A robot's upper arm holds two small servos: one raises the arm sideways, the other twists the forearm. This part is one side of the arm, at +X. A separate side plate at −X takes the other half of the screws. Datum: the raising axis on the arm's centreline; Y back, Z up.

- Both cases are 15 mm wide, centred on x = 0. Their ears take M2 screws at x = ±3.5.
- Raising servo: its ears seat from the front on y = −6.85, with screws at z = 11 and −27. The case ends at y = 14.15.
- Twisting servo: its ears seat from below on z = −53, with screws at y = −11 and 27. The case reaches from z = −62 to −32.
- Behind the raising servo, a press-in standoff for a pivot needs a 4.2 mm hole on the axis, in a wall whose front face is at y = 14.75.
- Above the axis, the arm turns inside a radius of 23 mm.
- Stall torques are 1.1 and 0.8 N m; the hand carries 100 g.
- The servos must go in from the side. Two a year.

Two servos at right angles and a pivot have to keep their places on one part. A single folded sheet does that without joints, here 1.5 mm aluminium 5052-H32.

The side plate stands 0.6 mm off the cases. Four tabs fold in under the ears, each with one M2 thread at x = 3.5. They stop 0.5 mm short of the centreline, so they can't touch the tabs of the other half. With that half off, the arm is open and both cases slide in sideways.

At stall the raising servo pushes with 1.1 / 0.038 = 29 N on each pair of ear screws, about 15 N a screw. A 16 mm wide strap folds round behind the servo and carries the pivot's hole, in line with the output.

The plate ends 15 mm above the axis, inside the turning radius. Below, it widens to the rear to reach the twisting servo's far ear; a 20 mm radius eases that step.

The part in build123d (millimetres):

```python
"""Upper arm frame."""

from collections import namedtuple
from build123d import *

THICK_SHEET = 2  # of the yoke, the U-shaped bracket in which the arm turns; this part is SHEET thick
SHEET = 1.5
GAP = 0.6  # between a servo's case and the sheet beside it
TAB_GAP = 0.5  # from the middle to the tips of two tabs that face each other
M2 = 2
CLINCH_D = 4.2
Servo = namedtuple("Servo", "name length width up down nose ear_reach ear_thick hole_out hole_pitch hole stall amps speed grams lead")  # ratings on 6 V
MINI = Servo("Mini servo", 32, 15, 9, 21, 8, 6, 2, 3, 7, 2.4, 0.8, 1.4, 400, 33, 300)  # ear holes on 38 x 7
HORN_THICK = 3
HORN_RISE = 7
BEARING_W = 3
FLANGE_W = 0.6
FLANGE_PLAY = 0.3  # takes up the scatter of a yoke's two folds before the compound sets
STANDOFF_H = 3  # the standoff's flush head, which sinks into the sheet, is left out
UPPER_ARM = 69  # from the roll axis to the twist horn
TAB_MARGIN = 1


def horn_face(servo):
    return servo.up + HORN_RISE


def idler_face(holder, sheet):
    """The inner face of a yoke's bearing leg, from the inner face of the servo's holder."""
    return holder + STANDOFF_H + BEARING_W - FLANGE_W - FLANGE_PLAY - sheet


def ear_holes(servo):
    return [(x, y * servo.hole_pitch / 2) for x in (servo.nose + servo.hole_out, servo.nose - servo.length - servo.hole_out) for y in (-1, 1)]


def ear_tabs(servo):
    """From and to, along the servo, of the tabs under the near and the far ear."""
    near, far, reach = servo.nose, servo.nose - servo.length, servo.ear_reach + TAB_MARGIN
    return (near + GAP, near + reach), (far - reach, far - GAP)


SHOULDER_IDLER = idler_face(MINI.down + GAP, THICK_SHEET)
SHOULDER_LEG = horn_face(MINI) - HORN_THICK - THICK_SHEET  # the roll horn lies outside its yoke
SHOULDER_EARS = (SHOULDER_IDLER - SHOULDER_LEG) / 2
NORMAL = {"X": (1, 0, 0), "Y": (0, 1, 0), "Z": (0, 0, 1)}


def sheet_plane(axis, level):
    return {"X": Plane.YZ.offset(level), "Y": Plane.XZ.offset(-level), "Z": Plane.XY.offset(level)}[axis]


def box_corners(u0, u1, v0, v1, radius=0):
    return [(u0, v0, radius), (u1, v0, radius), (u1, v1, radius), (u0, v1, radius)]


def wall(axis, level, thick, corners, discs=(), mode=Mode.ADD):
    """A flat wall from level to level + thick, through corners (u, v) or (u, v, radius), with round ends (u, v, radius)."""
    with BuildSketch(sheet_plane(axis, level)) as shape:
        Polygon(*[corner[:2] for corner in corners], align=None)
        for u, v, *radius in corners:
            if any(radius):
                fillet(shape.vertices().sort_by_distance((u, v, 0))[0], radius[0])
        for u, v, radius in discs:
            with Locations((u, v)):
                Circle(radius)
    extrude(shape.sketch, thick, dir=NORMAL[axis], mode=mode)


def fold(axis, span, corner, ways, thick, radius=None):
    """A quarter bend along axis. Its outer faces would meet at corner, and its two walls run off along ways."""
    inside = radius or thick
    outside = inside + thick
    with BuildSketch(sheet_plane(axis, min(span))) as section:
        with Locations((corner[0] + ways[0] * outside, corner[1] + ways[1] * outside)):
            Circle(outside)
            Circle(inside, mode=Mode.SUBTRACT)
        with Locations(corner):
            Rectangle(2 * outside, 2 * outside, mode=Mode.INTERSECT)
    extrude(section.sketch, max(span) - min(span), dir=NORMAL[axis])


def holes(axis, level, thick, diameter, centres):
    with BuildSketch(sheet_plane(axis, level)) as circles:
        with Locations(*centres):
            Circle(diameter / 2)
    extrude(circles.sketch, thick, dir=NORMAL[axis], mode=Mode.SUBTRACT)


def upper_arm_half():
    """The side plate at +X, with tapped tabs for the roll servo's ears (facing front) and the twist servo's (facing the elbow)."""
    t, x = SHEET, MINI.width / 2 + GAP
    front, back = -SHOULDER_EARS, -SHOULDER_EARS + MINI.down + GAP
    foot = horn_face(MINI) - UPPER_ARM
    (_, top), (waist, _) = ear_tabs(MINI)
    wall("X", x, t, [(front + 2 * t, top), (back - t, top, 4), (back - t, -20, 20), (-waist, -38, 10), (-waist, foot + 2 * t), (-top, foot + 2 * t),
                     (-top, -40, 4), (front + 2 * t, waist - 2, 1)])
    for low, high in ear_tabs(MINI):
        fold("Z", (low, high), (x + t, front), (-1, 1), t)
        wall("Y", front, t, [(x - t, low), (TAB_GAP, low, 1), (TAB_GAP, high, 1), (x - t, high)])
        fold("Y", (-low, -high), (x + t, foot), (-1, 1), t)
        wall("Z", foot, t, [(x - t, -low), (TAB_GAP, -low, 1), (TAB_GAP, -high, 1), (x - t, -high)])
    holes("Y", front, t, M2, [(y, u) for u, y in ear_holes(MINI) if y > 0])
    holes("Z", foot, t, M2, [(y, -u) for u, y in ear_holes(MINI) if y > 0])


t, x, back = SHEET, MINI.width / 2 + GAP, MINI.down + GAP - SHOULDER_EARS
with BuildPart() as frame:
    upper_arm_half()
    fold("Z", (-8, 8), (x + t, back + t), (-1, -1), t)
    wall("Y", back, t, box_corners(0, x - t, -8, 8))
    wall("Y", back, t, [(0, -8), (-8, -8, 5), (-8, 8, 5), (0, 8)])
    holes("Y", back, t, CLINCH_D, [(0, 0)])

result = frame.part
```
